- Needed: 1,500 a year, one per robot arm.
- It carries the drive from a belt pulley at the rear of the elbow to a reducer's input hub at the front.
- Datum: the front face of the rear bearing's plate. Positive is to the rear.
- Hub: Ø40 bore from −216.5 to −196, a keyway for a 3 mm key, and an M4 set screw at −204, a quarter turn from the key.
- Bearing: inner ring Ø40, from 0 to 12, fixed with retaining compound.
- Pulley: Ø36 H7 bore from 18 to 39.5, a keyway for a 3 mm key, and an M4 set screw at 35, a quarter turn from the key.
- A guard sleeve of Ø25 runs through the middle with cables in it. It turns slowly with the forearm, not with this part.
- Torque: 5.5 N m at peak, reversing. Speed: about 2,100 rpm.
- The motor has to accelerate this part, so low inertia helps.

The guard sleeve sets the inside: a 30 mm bore leaves 2.5 mm all round. The bearing and the pulley set the outside. Between them the wall is thin, and that decides the details.

At the pulley the tube is Ø36, so the wall is 3 mm. A standard key for this diameter would cut right through it. A 3 × 3 × 16 key sits 1.8 mm deep and leaves 1.2 mm. That is enough, as 5.5 N m at 18 mm radius is only 306 N. The set screws press on flats 0.8 mm deep, so their marks do not jam the hub or the pulley when they are pulled off.

Between hub and bearing the tube is Ø45, which gives both a shoulder. A third shoulder at 18 places the pulley. It is turned at both ends from drawn 7075-T6 tube, and the bearing's seat is ground. Steel would weigh almost three times as much, for the elbow to carry and the motor to spin up.

The model, in build123d:

```python
"""J4 drive tube."""

from typing import NamedTuple
from build123d import *

AXES = {"+X": (1, 0, 0), "-X": (-1, 0, 0), "+Y": (0, 1, 0), "-Y": (0, -1, 0), "+Z": (0, 0, 1), "-Z": (0, 0, -1)}
KEYS = {8: (3, 5.2), 14: (5, 9), 19: (6, 12), 22: (6, 13.5), 36: (3, 19.2), 40: (3, 21.2)}  # DIN 6885, by shaft: width, and height from the axis; the thin tube takes 3 x 3
LEAD_IN = 0.5
J4_HUB = 30
BEARING_BORE = 40
JOURNAL = 39.98
PULLEY_LONG = 21.5
SET_SCREW_AT = 17
ELBOW_REAR = -86
ELBOW_FRONT = 140
BRIDGE_THICK = 15
TUBE_D = 45
TUBE_BORE = 30
TUBE_END = 36
TUBE_FLAT = 0.8
TUBE_KEY_LONG = 16
J4_BELT_AT = BRIDGE_THICK + 3
TUBE_FRONT = ELBOW_REAR - ELBOW_FRONT + J4_HUB - 20
TUBE_SCREW_AT = 8


def outline(points):
    """A polygon; a third number rounds that corner."""
    with BuildSketch(mode=Mode.PRIVATE) as sketch:
        turning = sum(a[0] * b[1] - b[0] * a[1] for a, b in zip(points, [*points[1:], points[0]]))
        Polygon(*[p[:2] for p in (points if turning > 0 else points[::-1])], align=None)
        for x, y, radius in (p for p in points if len(p) == 3):
            fillet(sketch.vertices().sort_by_distance((x, y, 0))[0], radius)
    return sketch.sketch


def turned(profile, at=Plane.XY, mode=Mode.ADD):
    """Revolves a profile of (radius, height) about the normal of a plane."""
    revolve(at.location * (Plane.XZ * outline(profile)), Axis(at.origin, at.z_dir), mode=mode)


def shaft_profile(steps):
    """The outside of a stepped round piece from (diameter, from, to), with a lead-in at each outer corner."""
    points = []
    for k, (d, start, end) in enumerate(steps):
        below, above = steps[k - 1][0] if k else 0, steps[k + 1][0] if k + 1 < len(steps) else 0
        points += [(d / 2 - LEAD_IN, start), (d / 2, start + LEAD_IN)] if below < d else [(d / 2, start)]
        points += [(d / 2, end - LEAD_IN), (d / 2 - LEAD_IN, end)] if above < d else [(d / 2, end)]
    return points


def bore_profile(steps):
    """The inside of such a piece."""
    return [(500 - r, z) for r, z in shaft_profile([(1000 - d, start, end) for d, start, end in steps])]


class Round(NamedTuple):
    """A turned piece: its outer and inner steps, each (diameter, from, to)."""
    outside: list
    inside: list

    @property
    def profile(self):
        return shaft_profile(self.outside) + bore_profile(self.inside)[::-1]


SLIP = 0.03
TUBE_REAR = J4_BELT_AT + PULLEY_LONG
DRIVE_TUBE = Round([(BEARING_BORE - SLIP, TUBE_FRONT, TUBE_FRONT + 20), (TUBE_D, TUBE_FRONT + 20, 0), (JOURNAL, 0, J4_BELT_AT), (TUBE_END - SLIP, J4_BELT_AT, TUBE_REAR)],
                   [(TUBE_BORE, TUBE_FRONT, TUBE_REAR)])
TUBE_FLATS = [(BEARING_BORE / 2 - TUBE_FLAT, TUBE_FRONT + 20 - TUBE_SCREW_AT), (TUBE_END / 2 - TUBE_FLAT, J4_BELT_AT + SET_SCREW_AT)]
TUBE_KEYS = [Plane((KEYS[d][1] - KEYS[d][0], 0, z), AXES["+Z"], AXES["+X"]) for d, z in ((BEARING_BORE, TUBE_FRONT + 10), (TUBE_END, J4_BELT_AT + 10))]


def make_tube_key():
    wide = KEYS[TUBE_END][0]
    with BuildPart(mode=Mode.PRIVATE) as parallel_key:
        with BuildSketch():
            SlotOverall(TUBE_KEY_LONG, wide)
        extrude(amount=wide)
    return parallel_key.part


with BuildPart() as tube:
    turned(DRIVE_TUBE.profile)
    with Locations(*[(0, y, z) for y, z in TUBE_FLATS]):
        Box(20, 5, 6, align=(Align.CENTER, Align.MIN, Align.CENTER), mode=Mode.SUBTRACT)  # flats for the set screws
    add([seat * make_tube_key() for seat in TUBE_KEYS], mode=Mode.SUBTRACT)

result = tube.part
```
